- A lid for the servo bay in the underside of a drone's right wing. It comes off for service.
- Datum: the servo's shaft; x outboard along the hinge, y forward, z up.
- Opening in the skin: 68 x 54 mm with 5 mm corners, centred at (-14, 9). The skin's outside lies about 12 mm below the shaft and is slightly curved.
- Two posts inside end at z -9, at (-41, 9) and (13, 22). Each takes a 2.2 mm tapping screw.
- The servo's arm, x 0 to 3 and 25 mm long, hangs out through the lid and swings about 43 degrees each way from straight down.
- Air at 27.5 m/s, rain, sun. 60 a year.

Ram pressure on the lid is only 463 Pa x 0.0036 m2 = 1.7 N, so stiffness in the hand sets the wall: 1.2 mm. It is printed in PA12 powder and painted, because it has to follow the wing's curve and carry bosses on its inside.

The outline leaves 0.4 mm to the opening all round. Two 7 mm bosses, each 4 mm high, land on the posts at z -9, so the screws clamp solid material and can't bow the lid. Their outer ends stand proud of the skin, by 1.0 mm at (-41, 9) and 1.4 mm at (13, 22); sinking them would have meant shorter bosses. The screw holes are 2.5 mm.

A slot of 5 x 32 mm, centred at y 0.5, lets the arm swing, with 1 mm beside it on each face. Its front end sets the length: at 43 degrees forward the arm's edge crosses the skin's outside at y 15.2. A slot of 31 mm centred on the shaft would end at y 15.5 and clear that edge by only 0.2 mm, less than the 0.3 mm by which a powder print can be out, so the arm could rub or catch there. This one ends at y 16.5 and clears it by about 1 mm. Water can enter there, and also leaves there, since the slot is on the underside.

The part in build123d (millimetres):

```python
"""Rudder cover right."""

from bisect import bisect
from functools import cache
from math import atan2, cos, degrees, hypot, radians, sin, sqrt
from build123d import *

UP = (Align.CENTER, Align.CENTER, Align.MIN)
WING_EDGE = 0.5
PANEL_X, FAIRING_END, TIP_X = 420, 500, 1240
PANEL_LEAD, PANEL_TRAIL = (206, -64), (-157, -240)  # at PANEL_X and TIP_X
CROWN, KEEL = 0.072, 0.048  # height above and below the chord, as shares of it
FAIRING_ROWS = [  # x, leading edge, trailing edge, height above and below the chord
    (205, 392, -430, 76, 27),
    (240, 352, -400, 61, 24),
    (265, 320, -335, 51, 22),
    (290, 288, -244, 42, 21),
    (315, 260, -188, 35, 20),
    (345, 237, -161, 30, 19),
    (380, 220, -154, 27, 18),
]
ELEVON_X = 760
ELEVON_CHORDS = (72, 46)
HINGE_Z = 0.9
RUDDER_AT = (-1.2, 3)
LINKAGES = {"elevon": (70, 105, 0, 12), "rudder": (235, 86, 7, -22)}  # the servo's place along the hinge, length and slope of the pushrod, lean of arm and horn
SERVO_OPENING = (-14, 9, 68, 54)
ARM_SLOT = (5, 32)  # its middle lies 0.5 ahead of the shaft, to clear the arm at full swing forward
SERVO_COVER_ZS = {"elevon": -15, "rudder": -13}
SERVO_COVER_BOSS = 4
SERVO_POSTS = [(-41, 9), (13, 22)]


def fair(rows):
    """The natural cubic spline through rows, as a function of their first column."""
    at, n = [r[0] for r in rows], len(rows)
    h = [b - a for a, b in zip(at, at[1:])]
    columns = []
    for v in list(zip(*rows))[1:]:
        pivot, load, bend = [1] * n, [0] * n, [0] * n
        for i in range(1, n - 1):
            carry = h[i - 1] / pivot[i - 1] if i > 1 else 0
            pivot[i] = 2 * (h[i - 1] + h[i]) - carry * h[i - 1]
            load[i] = 6 * ((v[i + 1] - v[i]) / h[i] - (v[i] - v[i - 1]) / h[i - 1]) - carry * load[i - 1]
        for i in range(n - 2, 0, -1):
            bend[i] = (load[i] - h[i] * bend[i + 1]) / pivot[i]
        columns.append((v, bend))

    def value(s):
        i = min(max(bisect(at, s) - 1, 0), n - 2)
        a, b = (at[i + 1] - s) / h[i], (s - at[i]) / h[i]
        return [a * v[i] + b * v[i + 1] + ((a**3 - a) * m[i] + (b**3 - b) * m[i + 1]) * h[i] ** 2 / 6 for v, m in columns]

    return value


def steps(a, b, count):
    return [a + (b - a) * k / count for k in range(count + 1)]


def root_of(f, a, b):
    """Where f changes its sign between a and b."""
    rising = f(a) < 0
    for _ in range(26):
        a, b = ((a + b) / 2, b) if (f((a + b) / 2) < 0) == rising else (a, (a + b) / 2)
    return a


def along_panel(x, ends):
    return ends[0] + (ends[1] - ends[0]) * (x - PANEL_X) / (TIP_X - PANEL_X)


def chord_row(lead, trail):
    return lead, trail, CROWN * (lead - trail), KEEL * (lead - trail)


def panel_row(x):
    return chord_row(along_panel(x, PANEL_LEAD), along_panel(x, PANEL_TRAIL))


fairing_row = fair([*FAIRING_ROWS, *((x, *panel_row(x)) for x in steps(PANEL_X, FAIRING_END, 2))])


def wing_row(x):
    return fairing_row(x) if x < FAIRING_END else panel_row(x)


def foil(row, u, side):
    """y and z on the upper (1) or lower (-1) side; u runs from 0 at the leading edge to 1. The fuller underside gives reflex."""
    lead, trail, above, below = row
    height, taper = (above, 1.15) if side > 0 else (below, 1.0)
    peak = 0.5 / (0.5 + taper)
    fullness = u * max(1 - u * u, 0) ** taper / (sqrt(peak) * (1 - peak) ** taper)
    return lead - (lead - trail) * u * u, side * (height * fullness + WING_EDGE * u * u)


def wing_point(x, u, side, depth=0.0):
    """A point of the wing at x, that far under its skin."""
    here, before, out = (Vector(x, *foil(wing_row(s), v, side)) for s, v in ((x, u), (x, u - 0.0001), (x + 1, u)))
    inward = Vector(side, 0, 0).cross(here - before).normalized() if u else Vector(0, -1, 0)
    return here + inward * depth * hypot(1, inward.dot(out - here))


def wing_height(x, y, side, depth=0.0):
    return wing_point(x, root_of(lambda u: wing_point(x, u, side, depth).Y - y, 0, 1), side, depth).Z


def foil_edge(points):
    """A spline through points that leaves the leading edge upright."""
    last = (points[-1] - points[-2]) * 1.5 - (points[-2] - points[-3]) * 0.5
    return Edge.make_spline(points, [Vector(0, 0, points[1].Z - points[0].Z), last], parameters=list(range(len(points))), scale=False)


@cache
def wing_edge(x, side, depth=0.0):
    """One side of the airfoil at x. Under the skin it ends where it meets the chord plane."""
    end = root_of(lambda u: wing_point(x, u, side, depth).Z, 0.6, 1) if depth else 1
    points = [wing_point(x, u, side, depth) for u in steps(0, end, 14)]
    return foil_edge([*points[:-1], Vector(x, points[-1].Y, 0 if depth else points[-1].Z)])


def closed(upper, lower):
    return Face(Wire([upper, Edge.make_line(upper @ 1, lower @ 1), lower]))


def wing_section(x, depth=0.0):
    return closed(wing_edge(x, 1, depth), wing_edge(x, -1, depth))


@cache
def panel_body(depth):
    with BuildPart(mode=Mode.PRIVATE) as body:
        loft([wing_section(x, depth) for x in (FAIRING_END, TIP_X)], ruled=True)
    return body.part


def hinge_y(x):
    return along_panel(x, PANEL_TRAIL) + ELEVON_CHORDS[0] + (ELEVON_CHORDS[1] - ELEVON_CHORDS[0]) * (x - ELEVON_X) / (TIP_X - ELEVON_X)


def elevon_r(x):
    return (wing_height(x, hinge_y(x), 1) - wing_height(x, hinge_y(x), -1)) / 2


def servo_opening(play=0.0):
    x, y, width, depth = SERVO_OPENING
    with BuildSketch(mode=Mode.PRIVATE) as opening:
        with Locations((x, y)):
            RectangleRounded(width - 2 * play, depth - 2 * play, 5 - play)
    return opening.sketch


HINGE_SWEEP = degrees(atan2(hinge_y(ELEVON_X) - hinge_y(TIP_X), TIP_X - ELEVON_X))


def hinge_place(side=1):
    """In the wing's frame: x along the elevon's hinge from its inner end."""
    return Pos(side * ELEVON_X, hinge_y(ELEVON_X), HINGE_Z) * Rot(0, 0, -side * HINGE_SWEEP)


def flap_place(flap, side=1):
    """In the wing's frame: x along the hinge of an elevon or a drag rudder. The rudder's follows the elevon's underside."""
    if flap == "elevon":
        return hinge_place(side)
    rise = degrees(atan2(elevon_r(ELEVON_X) - elevon_r(TIP_X), (TIP_X - ELEVON_X) / cos(radians(HINGE_SWEEP))))
    return hinge_place(side) * Pos(0, RUDDER_AT[0], -elevon_r(ELEVON_X) - RUDDER_AT[1]) * Rot(0, -side * rise, 0)


def servo_place(flap, side=1, x=0.0, y=0.0, z=0.0):
    """In the wing's frame: on a servo's shaft, at the inner face of its arm."""
    along, length, slope, _ = LINKAGES[flap]
    return flap_place(flap, side) * Pos(side * (along + x), length * cos(radians(slope)) + y, length * sin(radians(slope)) + z)


@cache
def servo_cover(flap):
    """The right one. Its plate is flush with the lower skin; its two bosses stand proud."""
    wing = servo_place(flap).inverse() * panel_body(0)
    with BuildPart() as cover:
        extrude(servo_opening(0.4), -30)
        add(wing, mode=Mode.INTERSECT)
        add(Pos(0, 0, 1.2) * wing, mode=Mode.SUBTRACT)
        with Locations([(*post, SERVO_COVER_ZS[flap]) for post in SERVO_POSTS]):
            Cylinder(3.5, SERVO_COVER_BOSS, align=UP)
            Cylinder(1.25, 20, mode=Mode.SUBTRACT)
        with Locations((1.5, 0.5, -12)):
            Box(*ARM_SLOT, 10, mode=Mode.SUBTRACT)
    return cover.part


result = servo_cover('rudder')
```
